- Spindle of a drone motor: 14,000 rpm, 42 N of upward pull from the propeller.
- Heights in mm above the motor's mounting face.
- Two ball bearings with 5 mm bores, at 3 to 8 and 17.5 to 22.5. They must slide on by hand, so that a soft ring can preload them.
- On top of the upper bearing only the inner ring may be touched, up to 6.2 mm across; keep 0.4 mm off its shield.
- The rotor bell, bore 5.00, is pressed on and occupies 25.4 to 31. It needs a firm stop below.
- Then a propeller hub with a 5.1 mm bore, 31 to 39, clamped by an M5 nut 6.5 high.
- At the bottom, an M3 screw draws a washer against the shaft's end at 1.05.
- Outdoor air. 12,000 a year.

The bearings call for a hard, accurate journal and the air for a steel that resists rust, so I turn the shaft from 420 stainless, cut both threads, harden it from its lower end up to 31 and grind it. The M3 thread reaches up to 7.05, inside the lower bearing's seat, and is hardened with it; the M5 thread stays soft.

The journal is 4.99 mm, 0.01 under the bearing bore, and slides in by hand. The press seat above is 5.02 mm, which grips the 5.00 mm bell.

Between them stands a collar. Its lowest 0.4 mm is only 6.2 mm across and rests on the inner ring; above that it widens to 6.8 mm, clear of the shield, and ends at 25.4 as the bell's stop.

The M5 thread starts at 36.5, which is 2.5 mm below the top of the propeller hub, so the nut always clamps before it runs out of thread. The shaft ends at 47, 1.5 mm beyond the nut. The lower end is tapped M3 for 6 mm, which leaves a wall of 1 mm.

The part in build123d (millimetres):

```python
"""Motor shaft."""

import math
from build123d import *

M3 = 3
M3_CORE = 2.5
SEAT_Z = 31
SHAFT_TOP = 47
STATOR_H = 15
STATOR_Z = 7.5
LOWER_BEARING_Z = 3
SHAFT_D = 5
PRESS_D = 5.02
COLLAR_D = 6.8
JOURNAL_D = SHAFT_D - 0.01  # slides into the bearings by hand, so that no force crosses the balls and the O-ring can preload them
CORD_SQUEEZED = 0.75
END_THREAD = 6
END_DRILLED = 8
ABUTMENT_D, ABUTMENT_H = 6.2, 0.4  # the most that may touch a 685ZZ's inner ring, and the room from its shield
CUP_FLOOR = 0.8
WEB_Z = 25.4
LEAD_IN = 0.3
STATOR_TOP = STATOR_Z + STATOR_H
GLAND_Z = LOWER_BEARING_Z - ABUTMENT_H - CUP_FLOOR
SHAFT_END = GLAND_Z - CORD_SQUEEZED


def half_section(points):
    """The (radius, z) outline of a round piece, ready to revolve about z."""
    return Face(Wire.make_polygon([(r, 0, z) for r, z in points]))


def drill_point(diameter):
    return diameter / 2 / math.tan(math.radians(59))


journal, collar, press, stud, c = JOURNAL_D / 2, COLLAR_D / 2, PRESS_D / 2, SHAFT_D / 2, LEAD_IN
with BuildPart() as shaft:
    revolve(half_section([
        (0, SHAFT_END + END_DRILLED + drill_point(M3_CORE)), (M3_CORE / 2, SHAFT_END + END_DRILLED), (M3_CORE / 2, SHAFT_END + END_THREAD),
        (M3 / 2, SHAFT_END + END_THREAD), (M3 / 2, SHAFT_END), (journal - c, SHAFT_END), (journal, SHAFT_END + c), (journal, STATOR_TOP),
        (ABUTMENT_D / 2, STATOR_TOP), (ABUTMENT_D / 2, STATOR_TOP + ABUTMENT_H), (collar, STATOR_TOP + ABUTMENT_H), (collar, WEB_Z),
        (press, WEB_Z), (press, SEAT_Z - 0.5), (stud, SEAT_Z),
        (stud, SHAFT_TOP - 0.5), (stud - 0.5, SHAFT_TOP), (1, SHAFT_TOP), (0, SHAFT_TOP - math.sqrt(3))]), Axis.Z)

result = shaft.part
```
